Design the piece that joins a robot's wheel to its gearbox shaft. Pupils take it off and refit it some 40 times a year.

Measure from the shaft's end face, z = 0, plus outward. The steel shaft is a hexagon 5 mm across flats from z = -5.2 to 0, with an M3 thread 6 mm deep in its end. The gearbox's face is at z = -9.1, and its bearing boss, 10.6 mm across, reaches -5.4. Nothing may rub on either.

The wheel's hub has a flat inner face at z = -3.4, 22.9 mm across. In it are an 11.16 mm centre hole, 1.4 mm deep before it widens, and four M3 clearance holes on a 20 mm circle. The wheel's screws end at z = -7.3.

Worst loads: 0.12 N m of torque, 4.6 N upward as far as 29 mm beyond the shaft's end, and 3 N along the axle at 40 mm radius. Make 12,000 a year.

The joint must carry torque without play and still come apart, so I use a hexagon socket 5 mm deep and 0.02 mm tighter than the shaft. Acetal gives enough for that fit. At 0.12 N m the flats see about 9 MPa near their corners, 6 MPa from the tightness (new acetal, 2.8 GPa) and 3 MPa from the torque, which acetal bears. An M3 screw draws the socket's 1.5 mm floor onto the shaft's end.

A tightness of 0.06 mm would be too much for pupils to pull apart by hand: 18 MPa on 78 mm² of flats, at a friction of 0.2, takes some 280 N. One of 0.02 mm takes some 95 N. Its 6 MPa exceeds the torque's 3 MPa only while the acetal is new: within some weeks it relaxes to about half, and the worst torque then begins to lift each flat at one corner. Moulding can also scatter by some 0.02 mm, so the core must be ground to suit the shaft on trial pieces, and these must show that 40 refits bring no play.

A disc 28 mm across and 3.4 mm thick carries the hub, and an 11 mm boss centres it. The gearbox's boss dips into a recess 1.8 mm deep with about 0.4 mm to spare all round, which brings the wheel closer to its bearing.

The wheel's screws run in steel nuts, since threads in plastic would wear out. The nuts sit in hexagonal pockets 2.2 mm deep in the inner face and can't turn. The disc's size leaves at least 0.7 mm of wall outside them. Eight pockets let the wheel go on at any 45° step.

One core moulds recess, socket and pockets.

CAD program (CadQuery, mm):

```python
"""Horn. Its hexagon socket is tight on the shaft; the screw draws the socket's floor onto the shaft's end.

Here z = 0 is the disc's inner face, and the shaft's end face is at z = 6.8; plus is outward, as in the brief.
"""

import math

import cadquery as cq

DRAFT = 0.6
M3_HOLE = 3.2
M3_CLEAR = 3.4
NUT_AF = 5.5
ROLLERS = 8
ROLLER_STEP = 360 / ROLLERS
HORN_R, HORN_T = 14, 3.4
HORN_BOSS_R, HORN_BOSS_H = 5.5, 8.3
HORN_RECESS_R, HORN_RECESS = 5.7, 1.8  # room for the gear cover's bearing boss
HORN_SOCKET, HORN_GRIP = 5, 0.02  # depth of the hexagon, and how much tighter it is than the shaft's
BOLT_R = 10
NUT_POCKET = 2.2
KEY_AF = 5


def level(z):
    return cq.Workplane("XY", origin=(0, 0, z))


def hexagon(z, across_flats, height):
    return level(z).polygon(6, across_flats / math.cos(math.pi / 6)).extrude(height)


boss = level(HORN_T).circle(HORN_BOSS_R).extrude(HORN_BOSS_H - HORN_T).faces(">Z").edges().chamfer(0.4)
recess = level(0).circle(HORN_RECESS_R).extrude(HORN_RECESS)
socket = hexagon(HORN_RECESS, KEY_AF - HORN_GRIP, HORN_SOCKET)
lead_in = cq.Workplane(
    obj=cq.Solid.makeCone(KEY_AF / 2 + 0.5, KEY_AF / 2 - 0.1, 0.5, pnt=cq.Vector(0, 0, HORN_RECESS))
)
nut = hexagon(0, NUT_AF + 0.1, NUT_POCKET).rotate((0, 0, 0), (0, 0, 1), 30).val()
bolts = level(0).polarArray(BOLT_R, ROLLER_STEP / 2, 360, ROLLERS)

horn = (
    level(0)
    .circle(HORN_R)
    .extrude(HORN_T, taper=DRAFT)
    .union(boss)
    .cut(recess)
    .cut(socket)
    .cut(lead_in)
    .cut(bolts.eachpoint(lambda loc: nut.moved(loc)))
    .cut(bolts.circle(M3_CLEAR / 2).extrude(HORN_T))
    .cut(level(0).circle(M3_HOLE / 2).extrude(HORN_BOSS_H))
)

result = horn
```
